A cage holds two modules one above the other, undersides facing. This part fills the gap, supports both and latches both.

- Datum: x from the cage's front sheet edge, z from mid-gap. Port faces at z = ±3.385; side walls at y = ±7.0, 0.25 thick.
- A module stops at x = -0.24. Its latch post, a triangle pointing inwards, 2.65 wide, 2.6 long and 0.65 high, has its holding face 2.5 further in. The module can lie 0.4 away from the port face.
- The post must latch by itself and hold a 90 N pull. The module's own wedge releases it by pushing the latch away; overtravel must do no harm.
- Wall slits, 2.6 x 0.35, at z = ±3.26, x = 4, 8, 15, 18.5, 22, 25.5, 29, 32.5, shared alternately with the next column's part. From x = 15 back, its keys come 0.4 through and are spread by a tool needing 0.7.
- A spring strip, hemmed over the cage's front edge, lies on the outer walls back to x = 13.1. No key may stand out under it.
- A connector begins at x = 38.4; its 6.12 high tongues enter the gap by 3.
- Air passes through the gap.
- 400,000 a year.

Latch and port face can be one sheet if it is a spring, so I fold a U from 0.25 spring-temper phosphor bronze in a progressive die, and nickel plate it.

Each face has a tongue 6 wide, rooted at x = 12 and set 2 degrees outward to follow a module that lies away. A sloping lip lets the post push it down. The pointed hole starts at x = 2.11, so the post drops in 0.15 before the stop. Beside the hole, 90 / (2.9 x 0.25) = 124 MPa.

A fin folded in from the front, 2.2 high, stops both tongues at 1.5 x 110,000 x 0.25 x 1.42 / 10.5² = 530 MPa, below the yield of 690.

Sixteen keys enter the walls, their square flanks towards the pull. Twelve are staked; the front four end flush. Notches 0.7 deep clear the neighbour's keys and the tool. The 6.27 channel stays open for air and the connector's tongues.

The model, in FreeCAD:

```python
"""Latch separator."""

import FreeCAD as App
import Part
from FreeCAD import Vector
from math import cos, radians, tan

T = 0.25
STRIP_T = 0.08  # of the spring strip: thicker, its hem would crack and its short fingers take a set
PITCH = 14.25
HEIGHT, STANDOFF = 25.5, STRIP_T + T  # of the cage's top and of its floor's underside, over the host board
PORT_W, PORT_H = PITCH - T, 8.95  # SFP cage of INF-8074i, 14 x 8.95
FLOOR = STANDOFF + T
ROOF = HEIGHT - T
HEM_R = 2 * STRIP_T
MOUTH_X = -HEM_R - STRIP_T  # the hem's front, where a module's shoulder stops
SKIRT_X = 13.1
SEPARATOR_H, SEPARATOR_R = ROOF - FLOOR - 2 * PORT_H, 0.5
KEY_X = (4, 8, 15, 18.5, 22, 25.5, 29, 32.5)
KEY_L = 2.5
KEY_REACH = 0.65
KEYS = [(x, (-1) ** i, x > SKIRT_X) for i, x in enumerate(KEY_X)]  # place, side, staked: those under the spring strip end flush
STAKE_H, STAKE_IN, STAKE_ROOM = 0.15, 0.1, 0.7  # a key's head, set toward the channel by a wedge, and the room for that
STAKE_W = T * (KEY_REACH - T) * (KEY_L - (KEY_REACH + T) / 2) / (STAKE_H * (KEY_L - T))  # of the metal that stood out of the wall
LATCH_W, LATCH_ROOT, LATCH_SLIT, LATCH_NOTCH = 6, 12, 0.6, 1.3
LATCH_BEND_X, LATCH_SET = 9.5, 2  # degrees: the tongue stands 0.3 into the port, and follows the module's belly
LIP_X, LIP_L, LIP_DROP = MOUTH_X + 1.75, 0.6, 0.85
LATCH_HOLE_X, LATCH_HOLE_W, LATCH_HOLE_L = MOUTH_X + 2.35, 3.1, (1, 4.2)  # for the SFP latch post, 2.65 x 2.6, 2.5 behind the module's stop
STOP_L, STOP_H, STOP_R, STOP_SLIT = 2.0, 2.2, 0.8, 0.3  # a tab folded in from the front stops both lips before their tongues take a set
SEPARATOR_VENT_X, SEPARATOR_VENT = 19, (2.2, 2.0)
FRONT_VENTS, FRONT_VENT_D, FRONT_VENT_PITCH = 2, 1.6, 11
NOSE_X = 38.4

X, Y, Z = Vector(1, 0, 0), Vector(0, 1, 0), Vector(0, 0, 1)


def bent_sheet(normal, points, thickness, radius, width):
    """A bent sheet, from the middle line of its section, centred on the plane."""
    points = [p - normal * (width / 2) for p in points]
    section = []
    last = points[0]
    # Up the left side of the middle line, and back along the other
    for path in (points, points[::-1]):
        runs = [(b - a).normalize() for a, b in zip(path, path[1:])]
        sides = [normal.cross(run) * (thickness / 2) for run in runs]
        start, end = path[0] + sides[0], path[-1] + sides[-1]
        section.append(Part.LineSegment(last, start).toShape())
        last = start
        for i, corner in enumerate(path[1:-1]):
            half = runs[i].getAngle(runs[i + 1]) / 2
            setback = (radius + thickness / 2) * tan(half)
            a = corner - runs[i] * setback + sides[i]
            b = corner + runs[i + 1] * setback + sides[i + 1]
            inward = (runs[i + 1] - runs[i]).normalize()
            centre = corner + inward * ((radius + thickness / 2) / cos(half))
            middle = centre - inward * (a - centre).Length
            section.append(Part.LineSegment(last, a).toShape())
            section.append(Part.Arc(a, middle, b).toShape())
            last = b
        section.append(Part.LineSegment(last, end).toShape())
        last = end
    section.append(Part.LineSegment(last, points[0]).toShape())
    return Part.Face(Part.Wire(section)).extrude(normal * width)


def centred_box(length, width, height, centre):
    """A box about its centre."""
    return Part.makeBox(length, width, height, centre - Vector(length, width, height) / 2)


def prism(points, height):
    """An upright prism on a polygon."""
    return Part.Face(Part.makePolygon(points + points[:1])).extrude(Z * height)


def rounded(solid, axis, radius):
    """A prism with its edges along the axis rounded."""
    edges = [e for e in solid.Edges if e.tangentAt(e.FirstParameter).cross(axis).Length < 1e-6]
    return solid.makeFillet(radius, edges)


staked = True

# Floor of the upper port and roof of the lower one, with both latches, about its middle
top, edge, front = (SEPARATOR_H - T) / 2, PORT_W / 2, MOUTH_X + T / 2
lip_z = top + (LATCH_BEND_X - LIP_X) * tan(radians(LATCH_SET))
separator = bent_sheet(
    Y, [Vector(front, 0, 0), Vector(front, 0, top), Vector(NOSE_X, 0, top)], T, SEPARATOR_R, PORT_W
)

# Latch tongue with its lead-in lip
slits = centred_box(
    2 * LATCH_ROOT,
    LATCH_W + 2 * LATCH_SLIT,
    LATCH_NOTCH,
    Vector(0, 0, (SEPARATOR_H - LATCH_NOTCH) / 2),
).multiFuse(
    [
        Part.makeCylinder(
            LATCH_SLIT / 2,
            LATCH_NOTCH,
            Vector(LATCH_ROOT, s * (LATCH_W + LATCH_SLIT) / 2, SEPARATOR_H / 2),
            Vector(0, 0, -1),
        )
        for s in (-1, 1)
    ]
)
tongue = bent_sheet(
    Y,
    [
        Vector(LIP_X - LIP_L, 0, lip_z - LIP_DROP),
        Vector(LIP_X, 0, lip_z),
        Vector(LATCH_BEND_X, 0, top),
        Vector(LATCH_ROOT, 0, top),
    ],
    T,
    SEPARATOR_R,
    LATCH_W,
)
separator = separator.cut(slits).fuse(tongue)

# Keys: the square flank takes a module's pull, and the cage's outer walls, slid on from the rear, ride up the sloping one
for x, side, headed in KEYS:
    reach = KEY_REACH if headed and not staked else T
    corner = Vector(x - KEY_L / 2, side * edge, top - T / 2)
    outline = [(0, 0), (KEY_L, 0), (KEY_L - reach, side * reach), (0, side * reach)]
    key = prism([corner + Vector(u, v, 0) for u, v in outline], T)
    separator = separator.fuse(key)
    if headed and staked:
        head = centred_box(
            KEY_L - T,
            STAKE_H,
            STAKE_W,
            Vector(x - T / 2, side * (edge + T + STAKE_H / 2), top - STAKE_IN),
        )
        separator = separator.fuse(head)

# Latch hole, vent, and notches for the neighbours' keys
flank = [(LATCH_HOLE_X, LATCH_HOLE_W / 2), (LATCH_HOLE_X + LATCH_HOLE_L[0], LATCH_HOLE_W / 2)]
outline = [(x, -y) for x, y in flank] + [(LATCH_HOLE_X + LATCH_HOLE_L[1], 0)] + flank[::-1]
holes = [
    prism([Vector(x, y, top - 2 * T) for x, y in outline], 4 * T),
    centred_box(*SEPARATOR_VENT, 4 * T, Vector(SEPARATOR_VENT_X, 0, top)),
]
holes += [
    centred_box(KEY_L + 2 * T, 2 * STAKE_ROOM, 4 * T, Vector(x, -side * edge, top))
    for x, side, headed in KEYS
    if headed
]
separator = separator.cut([rounded(hole, Z, T) for hole in holes])
separator = separator.fuse(separator.mirror(Vector(0, 0, 0), Z))

# Front vents, and the stop folded in from its window
vents = [
    Part.makeCylinder(
        FRONT_VENT_D / 2,
        T,
        Vector(MOUTH_X, (i - (FRONT_VENTS - 1) / 2) * FRONT_VENT_PITCH, 0),
        X,
    )
    for i in range(FRONT_VENTS)
]
window_w = STOP_R + STOP_L + STOP_SLIT
window = rounded(
    centred_box(
        T, window_w, STOP_H + 2 * STOP_SLIT, Vector(front, window_w / 2 - STOP_R - T, 0)
    ),
    X,
    STOP_SLIT / 2,
)
stop = bent_sheet(
    Z,
    [Vector(front, -STOP_R - T, 0), Vector(front, 0, 0), Vector(front + STOP_L, 0, 0)],
    T,
    STOP_R,
    STOP_H,
)
separator = separator.cut(vents + [window]).fuse(stop)

result = separator.removeSplitter()
Part.show(result)
```
